Where three leads leave an engine's crankcase, this part seals the hole and takes the pull of the harness. The hole is 15.9 mm in diameter through a wall 23.5 mm thick; take the wall's inner face as datum. The leads have 4.2 mm jackets of PTFE, etched for bonding. Inside, they must turn 17° from the hole's axis toward the alternator; outside, they run on to a plug. The part is pushed through from inside with the leads already in it, and must then stay put against a tug from either side. Inside is oil at up to 150 °C, outside the weather, down to −30 °C. The engine plant takes 100,000 a year.

Oil at 150 °C points to fluorocarbon rubber. It has to be a low-temperature grade, as ordinary ones stiffen at about −20 °C and the hole must stay sealed at −30 °C. I mould it round the leads, so it bonds to their jackets and only the bore is left to seal. The leads lie in a row at 4.5 mm pitch, which lets the mould part through all three. That puts the seam on the outer tail's two narrow edges, so its rib, 0.4 mm wide and 0.125 mm high, runs there and not along the middle of the broad faces, where the mould has no joint. At 15.35 mm across the ribs, the tail still passes the hole.

A 14.4 mm barrel carries three ribs. Each rises from 15.4 mm, which enters freely, to 17.3 mm, which is squeezed 0.7 mm a side. Beside the outer leads only 2.05 mm of rubber lies under a crest, so the squeeze there is 34%; a leak test has to prove it.

A stop with ears 26 mm across bears on the inner face. The 19 mm barb catches outside, 23.7 mm from the stop, for 0.2 mm of play. Its cone folds as it goes through.

The outer tail is 15.6 mm over its cuff and passes the hole. Inside, a flat tongue turns the leads through 17° on a 20 mm radius.

CAD program (CadQuery, mm):

```python
"""Grommet. x = 0 is the barrel's end, 0.7 inside the hole: the wall's inner face is at x = 0.7. +X points to the alternator, and the tongue rises to +Z."""

import math

import cadquery as cq

LEAD_D = 4.2
LEAD_PITCH = 4.5
BARREL_D, RIB_D, RIB_PITCH, RIB_L, RIB_EDGE, FIRST_RIB = 14.4, 17.3, 6.2, 4.7, 0.3, -3.1
RIB_NOSE_D = 15.4  # each rib enters the bore by this end and rises to its crest
BARB_D, BARB_AT, BARB_L, LAND = 19, -23, 6.5, 0.5
EAR_AT, EAR_SPAN, EAR_L, EAR_T = 0.7, 26, 5.2, 5.2
STOP = [(0, 8, 10, 4.5), (4, 7.8, 9.6, 4.3), (7.5, 7, 7, 3.2), (10.5, 5.6, 3.6, 1.6), (EAR_SPAN / 2, EAR_L, EAR_T / 2, 1)]  # y, length, depth, round
STOP_EDGE = 0.8
TAIL_W, TAIL_T, TAIL_L, CUFF_L, CUFF_H = 15.1, 8.6, 47, 6, 0.25
TONGUE_W, TONGUE_T, TONGUE_L, TONGUE_RISE, TONGUE_BEND, LIP_L = 16.4, 7, 14, 17, 20, 1.2
SHOULDER = [(-1.6, 16.2), (0.5, 16), (3, 13.4), (6, 9.4), (9, 7.4), (12, TONGUE_T), (16, TONGUE_T)]  # along the leads, thickness


def across(line, at):
    """The plane square to a run, with its y up."""
    return cq.Plane(line.positionAt(at), xDir=(0, 1, 0), normal=line.tangentAt(at))


def grommet_line():
    """The middle lead's way through the grommet, toward the stator."""
    rise = math.radians(TONGUE_RISE)
    return (
        cq.Workplane("XZ")
        .moveTo(-TAIL_L, 0)
        .lineTo(0, 0)
        .tangentArcPoint((TONGUE_BEND * math.sin(rise), TONGUE_BEND * (1 - math.cos(rise))), relative=False)
        .polarLine(TONGUE_L, TONGUE_RISE)
        .wire()
        .val()
    )


def stop_section(y, length, depth, radius):
    """The stop's outline at y, with a large round at its nose."""
    top, r = EAR_T / 2, STOP_EDGE
    return (
        cq.Workplane("XZ", origin=(EAR_AT, 0, 0))
        .workplane(offset=y)
        .moveTo(r, top)
        .lineTo(length - r, top)
        .tangentArcPoint((length, top - r), relative=False)
        .lineTo(length, radius - depth)
        .tangentArcPoint((length - radius, -depth), relative=False)
        .lineTo(r, -depth)
        .tangentArcPoint((0, r - depth), relative=False)
        .lineTo(0, top - r)
        .tangentArcPoint((r, top), relative=False)
        .close()
        .val()
    )


line, barrel = grommet_line(), BARREL_D / 2
lead = cq.Workplane("YZ", origin=(-TAIL_L, 0, 0)).circle(LEAD_D / 2).sweep(line, isFrenet=True)

# Barb, and three broad, tapered sealing ribs between narrow grooves
grommet = (
    cq.Workplane("XY")
    .polyline([
        (BARB_AT - BARB_L, 0), (0, 0), (0, barrel), (BARB_AT, barrel), (BARB_AT, BARB_D / 2), (BARB_AT - LAND, BARB_D / 2),
        (BARB_AT - BARB_L, TAIL_T / 2 - 0.2),
    ])
    .close()
    .revolve(360, (0, 0, 0), (1, 0, 0))
)
rib = (
    cq.Workplane("XY")
    .polyline([(-RIB_L, 0), (0, 0), (0, RIB_D / 2), (-LAND, RIB_D / 2), (-RIB_L, RIB_NOSE_D / 2)])
    .close()
    .revolve(360, (0, 0, 0), (1, 0, 0))
    .edges("%CIRCLE")
    .fillet(RIB_EDGE)
)
for k in range(3):
    grommet = grommet.union(rib.translate((FIRST_RIB - k * RIB_PITCH, 0, 0)))

# Stop: a hump on the -Z side that runs out into two ears
sections = [stop_section(*s) for s in [(-y, *sizes) for y, *sizes in STOP[:0:-1]] + STOP]
stop = cq.Workplane(obj=cq.Solid.makeLoft(sections)).faces("<Y or >Y").edges().fillet(0.7)

# Outer tail, with a cuff that is chamfered to enter the bore
cuff = (
    cq.Workplane("YZ", origin=(-TAIL_L, 0, 0))
    .slot2D(TAIL_W + 2 * CUFF_H, TAIL_T + 2 * CUFF_H)
    .extrude(CUFF_L)
    .faces("<X")
    .edges()
    .chamfer(0.6)
)
tail = (
    cq.Workplane("YZ", origin=(CUFF_L - TAIL_L, 0, 0))
    .slot2D(TAIL_W, TAIL_T)
    .extrude(TAIL_L + BARB_AT - CUFF_L - 1)
)
seam = (
    cq.Workplane("YZ", origin=(CUFF_L - TAIL_L, 0, 0))
    .rect(TAIL_W + CUFF_H, 0.4)  # the seam is a fine rib on both narrow edges, as the mould parts through the leads
    .extrude(TAIL_L + BARB_AT - CUFF_L - 1)
)

# Shoulder that flows into the tongue, which rises toward the stator and ends in a flared lip
length = line.Length()
shoulder = cq.Solid.makeLoft([
    cq.Workplane(across(line, (TAIL_L + at) / length)).slot2D(TONGUE_W, thickness).val()
    for at, thickness in [*SHOULDER, (length - TAIL_L - LIP_L / 2, TONGUE_T)]
])
lip = cq.Workplane(across(line, 1)).slot2D(TONGUE_W + 1, TONGUE_T + 1).extrude(-LIP_L, taper=30)

grommet = grommet.union(stop).union(tail).union(cuff).union(seam).union(shoulder).union(lip)
for y in (-LEAD_PITCH, 0, LEAD_PITCH):
    grommet = grommet.cut(lead.translate((0, y, 0)))

result = grommet
```
